- Spring-thrown cam that works a switch's contacts and interlocks. Angles run anticlockwise about its 16 mm hub, switch off; heights start at its underside.
- Turns 96° clockwise to "on", between 10 mm stops at radius 44, 108° and 252°. Blow: about 5 kN, estimated.
- Spring rod's rivet: 7 mm spigot, radius 34, 228°. Dead centre comes at 48° of turn.
- Handle pin: 8 mm, radius 17, travels from 205° to 115°. Its first 31° are free; it may push the cam to 59° at most.
- Contact pin: 12 mm, radius 20, travels from 33° to 0°, starting 15° past dead centre in both directions.
- Busway interlock: a follower resting at radius 32, 80°, must reach 38 within 25° of turn and stay there.
- Cover interlock: with the switch off, a tooth enters at x 0 to 8, y -19.
- Cover hook: 9.75 to 10.95 high, inside radius 29, clockwise from -34°; caught from 25° of turn.
- 2,000 yearly.

The contacts must move at the spring's speed, so lost motion in two slots does the timing.

- **Handle slot:** 44° of play, placed so that the pin travels 31° before it pushes. The remaining 59° carries the cam past dead centre.
- **Contact slot:** 63° of play, so the contacts start 63 - 48 = 15° past dead centre, either way.

The rim has a radius of 32. A lobe of 38 moves the busway follower, and a notch 12.5 wide takes the cover's tooth. An upturned dog, 12 wide and 13 high, passes through the hook's level. With the switch off it stands about 10° short of the hook, so the cover can open.

An arm meets the stops. Just beyond the lobe, the estimated blow bends it with 5,000 x 9.2 / 213 = 216 MPa. That is too near S235's yield, so the cam is S355, 2.5 thick, in a grade for tight bends: the dog's inside radius is only 2. The arm's roots have 4 mm radii. It is laser-cut, bent and zinc plated.

The model, in OpenSCAD:

```openscad
// Cam. It turns freely on the hub. Its arm lies against the stop rivets, its lobe moves the busway interlock's follower, its notch takes the cover interlock's tooth.

$fn = 180;

PLATE = 2.5;  // the cam's thickness
PLATE_R = 2;
PLAY = 0.25;
SHOULDER_D = 8;
HEAVY_D = 10;
HEAVY_SPIGOT = 7;
HEAVY_HOLE = HEAVY_SPIGOT + 0.1;
HUB_D = 16;
CAM_SWING = 96;
CAM_PLAY = 44;
ROTOR_SWING = 33;
IDLE = 31;  // the handle's free travel from off
CAM_R = 32;
CAM_NOTCH = [-3, 9.5, -40, -16];  // x0, x1, y0, y1
LOBE_R = 38;
LOBE_RAMP = [84, 102];
STOP_R = 44;
STOP_A = 24;  // degrees between the toggle and a stop rivet that it lies against
DRIVE_R = 17;
DRIVE_A = 205;
DRIVE_SLOT = 8.8;
CRANK_R = 20;
CRANK_PIN = 12;
CRANK_SLOT = 13.6;
TOGGLE_R = 34;
DOG_A = -12;  // the cam's upturned dog
DOG_W = 12;
DOG_H = 13;

TOGGLE_A = 180 + CAM_SWING / 2;
TOGGLE = polar(TOGGLE_R, TOGGLE_A);

flank = STOP_A - degrees(HEAVY_D / 2 / STOP_R);
start = LOBE_RAMP[0];
crest = LOBE_RAMP[1];

function degrees(a) = a * 180 / PI;

function polar(r, angle) = [r * cos(angle), r * sin(angle)];

// The points of an arc, ends included.
function arc(r, from, to, centre = [0, 0]) =
    let (n = ceil(abs(to - from) / 360 * $fn))
    [for (i = [0 : n]) centre + polar(r, from + (to - from) * i / n)];

// An outline with round corners.
module rounded(radius) {
    offset(r = radius) offset(delta = -radius) children();
}

// A slot about the origin whose ends meet a pin at start and at start + sweep.
module arc_slot(radius, start, sweep, width, pin) {
    slack = degrees((width - pin) / 2 / radius);
    a = start + slack;
    b = start + sweep - slack;
    polygon(concat(arc(radius + width / 2, a, b), arc(radius - width / 2, b, a)));
    for (end = [a, b])
        rotate(end) translate([radius, 0]) circle(d = width);
}

module outline() {
    // The disc, lobe and arm, with round roots beside the arm
    offset(r = -4) offset(delta = 4) {
        circle(CAM_R);
        polygon(concat([[0, 0]], arc(LOBE_R, crest, TOGGLE_A)));
        rounded(1.5)
            polygon([[0, 0], polar(STOP_R + 5, TOGGLE_A - flank), polar(STOP_R + 5, TOGGLE_A + flank)]);
    }
    // The ramp up to the lobe, run on into it
    polygon([[0, 0], polar(CAM_R, start), polar(LOBE_R, crest), polar(CAM_R, crest + 5)]);
}

module plate() {
    linear_extrude(PLATE)
        difference() {
            outline();
            translate([CAM_NOTCH[0], CAM_NOTCH[2]])
                rounded(5)
                    square([CAM_NOTCH[1] - CAM_NOTCH[0], CAM_NOTCH[3] - CAM_NOTCH[2]]);
            arc_slot(CRANK_R, ROTOR_SWING, CAM_SWING - ROTOR_SWING, CRANK_SLOT, CRANK_PIN);
            arc_slot(DRIVE_R, DRIVE_A - IDLE, CAM_PLAY, DRIVE_SLOT, SHOULDER_D);
            circle(d = HUB_D + PLAY);
            translate(TOGGLE) circle(d = HEAVY_HOLE);
            rotate(DOG_A) translate([CAM_R, 0])
                rounded(1) square([14, DOG_W + 2 * PLATE], center = true);
        }
}

module dog() {
    bend = [CAM_R - PLATE - PLATE_R, PLATE + PLATE_R];
    rotate([0, 0, DOG_A]) rotate([90, 0, 0])
        linear_extrude(DOG_W, center = true)
            polygon(concat(
                [[CAM_R - 10, 0]],
                arc(PLATE_R + PLATE, 270, 360, bend),
                [[CAM_R, DOG_H], [CAM_R - PLATE, DOG_H]],
                arc(PLATE_R, 360, 270, bend),
                [[CAM_R - 10, PLATE]]
            ));
}

union() {
    plate();
    dog();
}
```
